Two side arms carry the middle pair of cups on a vacuum yoke, one to the left and one to the right. I want a single part number for both.

From the yoke's centre, each arm enters a 60 mm long square socket, 52 mm inside, that spans 35 to 95 mm out, and is welded in all round at the socket's mouth. A cup holder, 90 mm long and also 52 mm square inside, slides on the arm. It must lock with its middle at 275, 375 or 475 mm. The lock is a knob on the holder's corner, at the rear, with a 7 mm point.

If half the cups lose vacuum, one cup may carry 3.9 kN, acting across the arm and 155 mm ahead of its axis. The yoke is plated and stands in the rain. Annual need: 120 arms.

Socket and holder both suit 50 mm square tube, with 8 mm corners and a 4 mm wall. At the socket's mouth the lever is 475 − 95 = 380 mm, so 3.9 kN bends the arm with 1.5 kN m. Over a modulus of 9,500 mm³ that is 158 MPa. The twist of about 600 N m adds some 36 MPa of shear. S355 covers both.

The arm starts 36 mm from the centre, 1 mm clear of the socket's root, and ends at 520 mm, flush with the holder in its outermost place. That makes it 484 mm long.

At each of the three stations a 7.5 mm hole takes the knob's point. One row would do for both sides, as the square tube can be rolled a quarter turn before it is welded. I still drill two adjacent corners: turned over for the other side, the arm has a row of holes at the rear where the knob is, and the row below the knob lets out the rain.

It is sawn from stock tube and drilled in a V-block.

The part in build123d (millimetres):

```python
"""Yoke arm."""

import math
from build123d import *

TUBE = 50
TUBE_WALL = 4
TUBE_R = 8
SPINE_SLEEVE = 70
ARM_Y = 475
HOLDER_LONG = 90
INDEX_PITCH, INDEX_D = 100, 7.5  # the knobs' points drop into holes in the bars' rear corners
UP = (0, 0, 1)
UNDER_FACE = (Align.CENTER, Align.CENTER, Align.MAX)


def polar(radius, degrees, centre=(0, 0)):
    return centre[0] + radius * math.cos(math.radians(degrees)), centre[1] + radius * math.sin(math.radians(degrees))


def at(point, way=UP):
    """The place at a point whose z points that way."""
    return Plane(point, z_dir=way).location


def drilled(d, depth, *mouths):
    with Locations(*mouths):
        Cylinder(d / 2, depth, align=UNDER_FACE, mode=Mode.SUBTRACT)


def square_tube(size, wall=TUBE_WALL, radius=TUBE_R):
    with BuildSketch() as section:
        RectangleRounded(size, size, radius)
        RectangleRounded(size - 2 * wall, size - 2 * wall, radius - wall, mode=Mode.SUBTRACT)
    return section.sketch


def index_holes(stations, corners):
    radius = TUBE / math.sqrt(2) - TUBE_R * (math.sqrt(2) - 1)
    drilled(INDEX_D, 10, *(at((*polar(radius, corner), z), (*polar(1, corner), 0)) for z in stations for corner in corners))


section = square_tube(TUBE)
with BuildPart() as arm:
    extrude(section.moved(Pos(0, 0, SPINE_SLEEVE / 2 + 1)), amount=ARM_Y + HOLDER_LONG / 2 - SPINE_SLEEVE / 2 - 1)
    index_holes([ARM_Y - k * INDEX_PITCH for k in range(3)], [135, 225])

result = arm.part
```
